Each of the twelve air nozzles in an air shower is a ball of 36 mm radius that a person tilts by hand, up to 22° to every side; this part is its front seat and the visible surround in the wall, 3600 a year. With the wall panel's front face as datum, the ball's centre lies 37.3 mm behind it, and the spout is 32 mm across at its end, 42 mm from that centre; the panel has a 112 mm hole and three 3.4 mm holes on a 123 mm circle for M3 threads, which must not show in front. A sponge ring behind pushes the ball forward with about 30 N, and the surface is wiped with 70% isopropanol.

Fingers must get round the spout even when it is fully tilted, so the seat lies at the bottom of a wide dish. The spout's edge then reaches 31 mm from the axis, 4 mm below the panel's face, where the dish is 50 mm in radius: 19 mm are left for a finger.

The dish is a round shell, spun from 1 mm stainless 304 and polished, so that it wipes clean. Its rim is 134 mm across and covers the panel's hole. The wall slopes inward to a flat floor with a 62 mm throat, and both bends have 4 mm radii on the visible side, which leave no sharp corner for dirt.

The throat's rear edge lies 19 mm behind the panel's face. There the ball, 18.3 mm ahead of its centre, is just 31 mm in radius, and seats on that edge. Three 3 mm holes in the rim take pressed-in studs, so the nuts go on behind.

The model, in build123d:

```python
"""Nozzle dish."""

from itertools import pairwise
from math import atan2, tan
from build123d import *

SHEET = 1.2
SPUN = 1
RIM_R, MOUTH_R, DISH_FLOOR_R, THROAT_R, DISH_DEPTH = 67, 54.5, 38, 31, 19
NOZZLE_STUD_R = 61.5
SPUN_R = 3


def circle(d, count, start=0):
    return [Rot(0, 0, start + 360 * k / count) * Pos(d / 2, 0) for k in range(count)]


NOZZLE_STUDS = circle(2 * NOZZLE_STUD_R, 3, 90)


def pierce(spots, d, reach=5):
    with Locations(*spots):
        Cylinder(d / 2, 2 * reach, mode=Mode.SUBTRACT)


def folded(points, t=SHEET, radii=None):
    """Section of a folded sheet: one face runs through the points, and the metal lies to their left."""
    path = [Vector(*point) for point in points]
    ways = [(b - a).normalized() for a, b in pairwise(path)]
    lefts = [Vector(-way.Y, way.X) for way in ways]
    with BuildSketch() as section:
        with BuildLine():
            for side in (0, t):
                start = path[0] + lefts[0] * side
                for k, corner in enumerate(path[1:-1]):
                    turn = atan2(ways[k].cross(ways[k + 1]).Z, ways[k].dot(ways[k + 1]))
                    reach = ((radii[k] if radii else t) + (t if turn > 0 else 0)) * tan(abs(turn) / 2)
                    into = corner - ways[k] * reach + lefts[k] * side
                    Line(start, into)
                    start = corner + ways[k + 1] * reach + lefts[k + 1] * side
                    TangentArc(into, start, tangent=ways[k])
                Line(start, path[-1] + lefts[-1] * side)
            for end in (0, -1):
                Line(path[end], path[end] + lefts[end] * t)
        make_face()
    return section.sketch


face = [(RIM_R, SPUN), (MOUTH_R, SPUN), (DISH_FLOOR_R, SPUN - DISH_DEPTH), (THROAT_R, SPUN - DISH_DEPTH)]
with BuildPart() as dish:
    revolve(Plane.XZ * folded(face, SPUN, (SPUN_R, SPUN_R + SPUN)), Axis.Z)
    pierce(NOZZLE_STUDS, 3)

result = dish.part
```
